A small robot car for schools needs a tyre for each of its two driven wheels.

- The rim is 53.5 mm in diameter and 7 mm wide. Round its middle runs a rib 2 mm wide and 0.9 mm high.
- On the rim, the tyre should hold the axle about 30 mm above the floor.
- The tyre must stay within the rim's width, since the drive is close behind it.
- It carries 0.6 N in normal running and up to 4.5 N when someone presses on the car. It drives and turns on the spot, on smooth school floors.
- Pupils fit and replace it by hand, without glue.
- Dealers sell it as a spare. The cars alone take 2,000 a year.

Without glue, the tyre has to hold itself on, so it is moulded smaller than the rim: a bore of 52.3 mm on 53.5 mm, a stretch of 2.3%. A groove inside fits the rim's rib and stops the tyre walking off sideways when the car turns on the spot.

Silicone grips smooth floors and stretches easily. To pass the rib, the bore must open to 55.3 mm, or 5.7%, which fingers can manage. I compression mould it, with the parting line at the lower shoulder so that no flash lies on the tread.

It is 59 mm in diameter as moulded. Stretched on the rim, it grows to about 60 mm, which gives the 30 mm axle height. The band is 3.35 mm thick, and 2.45 mm over the groove. It is 7 mm wide, with edges rounded to 1.6 mm, which leaves a flat tread of 3.8 mm.

The model, in CadQuery:

```python
"""Tyre."""

import cadquery as cq

TYRE_D, WHEEL_W, TYRE_EDGE_R, TYRE_LIP_R = 59, 7, 1.6, 1
RIM_D = 53.5
RIB_H, RIB_W = 0.9, 2  # keeps the tyre on the rim
TYRE_STRETCH = 1.2  # moulded this much smaller than the rim

bore = (RIM_D - TYRE_STRETCH) / 2
side = [(bore + RIB_H, RIB_W / 2 - 0.3), (bore, RIB_W / 2), (bore, WHEEL_W / 2), (TYRE_D / 2, WHEEL_W / 2)]
band = side + [(r, -z) for r, z in reversed(side)]
tyre = (
    cq.Workplane("XZ")
    .polyline(band)
    .close()
    .revolve(360, (0, 0, 0), (0, 1, 0))
)
tyre = tyre.faces("|Z").edges(cq.selectors.RadiusNthSelector(0)).fillet(TYRE_LIP_R)
tyre = tyre.faces("|Z").edges(cq.selectors.RadiusNthSelector(-1)).fillet(TYRE_EDGE_R)

result = tyre
```
